A centrifuge's hollow lid needs a liner that closes it from below, stiffens it, seals on the chamber and lets warm air through to its rear edge. Taking the rotor's axis at the sealing plane as datum (mm, x right, y back, z up), the lid's opening is 250 wide from y -154 to 124, with hinge ears beyond x ±123, y 108; posts for 2.9 mm screws end at z 2.5, at x ±110, y -139, -75 and 67, and at x ±84, y 109; an M4 latch stud passes at x 0, y -134; a rubber lip 231 across presses at z 0; a window's 32 mm foot rests at z 17.7 on the axis, and tube caps spin up to z -7. It is wiped with 70% ethanol; 3,000 a year.

This is an ABS moulding with 2.5 mm walls, screwed to all eight posts so that lid and liner make one closed box. It keeps 0.6 mm clear of the lid's walls and is notched round the hinge ears.

Outside a radius of 102 mm the face stays flat, because the rubber lip seals there. Inside, a shallow pan rises 7 mm, which doubles the room over the caps from 7 to about 14 mm. From the pan a funnel with a 25 mm mouth climbs to the window's foot, so the user can see the rotor.

Twelve radial slots of 14 x 3 mm, on a radius of 84 mm, let the rotor blow warm air up into the lid. Two notches 56 mm wide in the rear edge let it out again, behind the seal.

The part in build123d (millimetres):

```python
"""Liner. The brief's datum, the rotor's axis at the sealing plane, lies here at x 0, y 25, z 191."""

from build123d import *

WALL = 3
DRAFT = 1
AXIS_Y = 25
LID_W = 256
LID_FRONT = -132
LID_BACK = 152
FIELD_TOP = 214
WINDOW_FOOT = 2.3
EAR_T = 4
EAR_X = LID_W / 2 - EAR_T - 0.5
LINER_Z, LINER_T, PAN_R, PAN_RISE = 191, 2.5, 102, 7
LINER_SCREWS = [(k * x, y) for x, y in ((110, -114), (110, -50), (110, 92), (84, 134)) for k in (-1, 1)]
VENT_R = 84
VENTS = 12
OUTLET_X = 42
OUTLET = (56, 7)
LATCH_Y = -109
CUT = Mode.SUBTRACT


def turned(*points):
    """A solid of revolution about z through (r, z), or (r, z, corner radius)."""
    with BuildPart() as part:
        with BuildSketch(Plane.XZ) as section:
            Polygon(*[p[:2] for p in points], align=None)
            for r, z, radius in (p for p in points if len(p) == 3):
                fillet(section.vertices().sort_by_distance((r, z))[0], radius)
        revolve(axis=Axis.Z)
    return part.part


def liner_form(inset):
    """What lies under the liner's face: a pan over the rotor and a funnel up to the window."""
    z, top = LINER_Z + inset, FIELD_TOP - WALL - WINDOW_FOOT
    return turned((0, z - 6), (PAN_R + 6 + inset * 0.4, z - 6), (PAN_R - PAN_RISE + inset * 0.4, z + PAN_RISE, 3 + inset), (14 + inset, z + PAN_RISE, 4 - inset),
                  (12.5 + inset, top), (0, top)).moved(Pos(0, AXIS_Y))


with BuildPart() as liner:
    with BuildSketch(Plane.XY.offset(LINER_Z)):
        with Locations((0, (LID_FRONT + LID_BACK) / 2)):
            RectangleRounded(LID_W - 2 * WALL - 1.2, LID_BACK - LID_FRONT - 2 * WALL - 1.2, 4)
        with Locations((LID_W / 2, LID_BACK), (-LID_W / 2, LID_BACK)):
            Rectangle(LID_W - 2 * EAR_X + 1.2, 42, mode=CUT)
        with Locations([(k * OUTLET_X, LID_BACK - WALL) for k in (-1, 1)]):  # the cooling air leaves at the back
            RectangleRounded(OUTLET[0], 2 * OUTLET[1], 2, mode=CUT)
    extrude(amount=LINER_T, taper=DRAFT)
    add(liner_form(LINER_T).split(Plane.XY.offset(LINER_Z + 1)))
    add(liner_form(0), mode=CUT)
    with BuildSketch(Plane.XY.offset(LINER_Z + PAN_RISE)), Locations((0, AXIS_Y)), PolarLocations(VENT_R, VENTS):  # the rotor blows it up into the lid
        SlotOverall(14, 3)
    extrude(amount=LINER_T, mode=CUT)
    with BuildSketch(Plane.XY.offset(LINER_Z)):
        with Locations(LINER_SCREWS):
            Circle(1.9)
        with Locations((0, LATCH_Y)):
            Circle(2.4)
    extrude(amount=LINER_T, mode=CUT)

result = liner.part
```
